Water jets must be kept out of the joint between a small brake socket and the painted flat on a motor housing. The socket's base is 19 by 15.4 mm. With its centre as datum, two M2 screws hold it at (-7, 6.3) and (5.5, -6.3) mm, and round stops of 3.8 mm diameter under these screws set the space between the faces at 1.3 mm. The thread at (-7, 6.3) goes right through the housing wall, which is thin there; the other is blind. In the centre the housing has a 9 mm round pocket in which two leads are coiled; it must stay open. The seal should follow the base's outline, fit round the stops, and bridge uneven paint with little force, since the socket is plastic. It stays squeezed for the motor's life. 50,000 motors a year use one each.

Two small screws in a plastic socket can't press a solid rubber sheet evenly, so the seal is closed-cell foam, which yields at low force and doesn't soak up water. It is 2 mm thick. The stops close the space to 1.3 mm, a squeeze of 35 %, whatever the screws' torque.

The outline is the 19 by 15.4 mm base with two opposite corners cut away, 0.1 mm outside the stops. This puts both screws outside the seal, so they need no sealing of their own on the socket side. The gasket can't stop water that follows the through thread at (-7, 6.3) into the housing, so that screw must go in with a thread locker that also seals. A 9 mm hole matches the pocket and keeps foam off the leads. The narrowest band, between that hole and the stop at (5.5, -6.3), is 1.9 mm wide.

With a flat shape and one thickness, the gasket is cut from sheet on a steel-rule die.

The part in CadQuery (millimetres):

```python
"""Socket gasket."""

import math
import cadquery as cq

SLACK_D = 9
BRAKE_BASE = (19, 15.4, 4)
BRAKE_FEET = [(-7, 6.3), (5.5, -6.3)]
STOP_R = 1.9
GASKET_T = 2


def brake_base_section(cut, thickness):
    """The base less the two corners where its screws sit."""
    corners = (
        cq.Workplane("XY")
        .pushPoints([(x + math.copysign(cut, x), y + math.copysign(cut, y)) for x, y in BRAKE_FEET])
        .rect(4 * cut, 4 * cut)
        .extrude(thickness)
        .edges("|Z")
        .fillet(cut)
    )
    return (
        cq.Workplane("XY")
        .rect(*BRAKE_BASE[:2])
        .extrude(thickness)
        .edges("|Z")
        .fillet(1)
        .cut(corners)
    )


gasket = (
    brake_base_section(STOP_R + 0.1, GASKET_T)
    .cut(cq.Workplane("XY").circle(SLACK_D / 2).extrude(GASKET_T))
)

result = gasket
```
